A small stepper hangs under a belt case and must slide to tension its belt. This plate joins the two. Datum: the motor's front face and shaft axis.
- Motor: 28.2 mm square, pilot 22 x 2 high, four M2.5 threads 4 deep at (±11.5, ±11.5).
- Case ceiling: flat, 4.5 above the motor face. The plate slides on it by ±0.6 along x.
- Four shoulder screws come down from the case at (±7.4, ±10.3), with M2 threads 3.8 long.
- An M2 tension screw enters from −x on the centreline, 2.25 above the motor face. Its tip reaches x −12.4.
- Case lip at x −16.7, column at x 15.6; open along y.
- A 13 mm pulley hub turns on the shaft from 2.9 up.
- Effective belt pull 28 N at peak, plus pretension, along x; 600 plates a year.

Everything has to fit within 4.5 mm, and no motor screw may stand above the top face, because that face slides. The motor screws therefore sink into 4.8 mm counterbores and clamp on 1.8 mm of metal. An M2.5 x 5 screw then reaches 3.2 mm into the motor.

I open the pilot seat right through at 22.05 mm. It centres the motor and leaves room for the pulley hub. The four M2 threads go through the full thickness, for the longest engagement.

The tension screw's thread runs in from the edge to the pilot opening, about 4 mm of metal, at mid-thickness. The outline is 30 mm square, which just reaches the column at the inner end of travel. Milled 6061-T6 gives flat, parallel faces and holds these small threads well enough for the belt's pull.

CAD program (CadQuery, mm):

```python
"""Turn motor plate."""

import cadquery as cq

CLEAR = {1.6: 1.8, 2: 2.2, 2.5: 2.7}
COUNTERBORE = {1.6: 3.3, 2: 4.1, 2.5: 4.8}
LEAD_IN = 0.3
SEAM = 0.2
MOTOR_BOLTS = 11.5
PILOT_D = 22
PILOT_SEAT_D = PILOT_D + 0.05
MOTOR_SCREW_GRIP = 1.8
FRAME_W = 30
PLATE_CORNER = 1
TURN_PLATE_H = 4.5
TURN_BOLT_X = 7.4
TURN_BOLT_Y = 10.3


def motor_face(plate, height):
    """The NEMA 11 pilot seat and four sunk screws, in a plate that lies on the motor."""
    return (
        plate.faces(">Z").workplane(origin=(0, 0, height))
        .hole(PILOT_SEAT_D)
        .faces("<Z").edges("%CIRCLE").chamfer(LEAD_IN)
        .faces(">Z").workplane(origin=(0, 0, height))
        .rarray(2 * MOTOR_BOLTS, 2 * MOTOR_BOLTS, 2, 2)
        .cboreHole(CLEAR[2.5], COUNTERBORE[2.5], height - MOTOR_SCREW_GRIP)
    )


plate = (
    cq.Workplane("XY")
    .box(FRAME_W, FRAME_W, TURN_PLATE_H, centered=(True, True, False))
    .edges("|Z").chamfer(PLATE_CORNER)
    .faces(">Z").edges().chamfer(SEAM)
)
plate = motor_face(plate, TURN_PLATE_H)
plate = (
    plate.faces(">Z").workplane(origin=(0, 0, TURN_PLATE_H))
    .rarray(2 * TURN_BOLT_X, 2 * TURN_BOLT_Y, 2, 2)
    .hole(2)
)
side_bore = (
    cq.Workplane("YZ", origin=(-FRAME_W / 2, 0, TURN_PLATE_H / 2))
    .circle(2 / 2)
    .extrude(FRAME_W / 2)
)

result = plate.cut(side_bore)
```
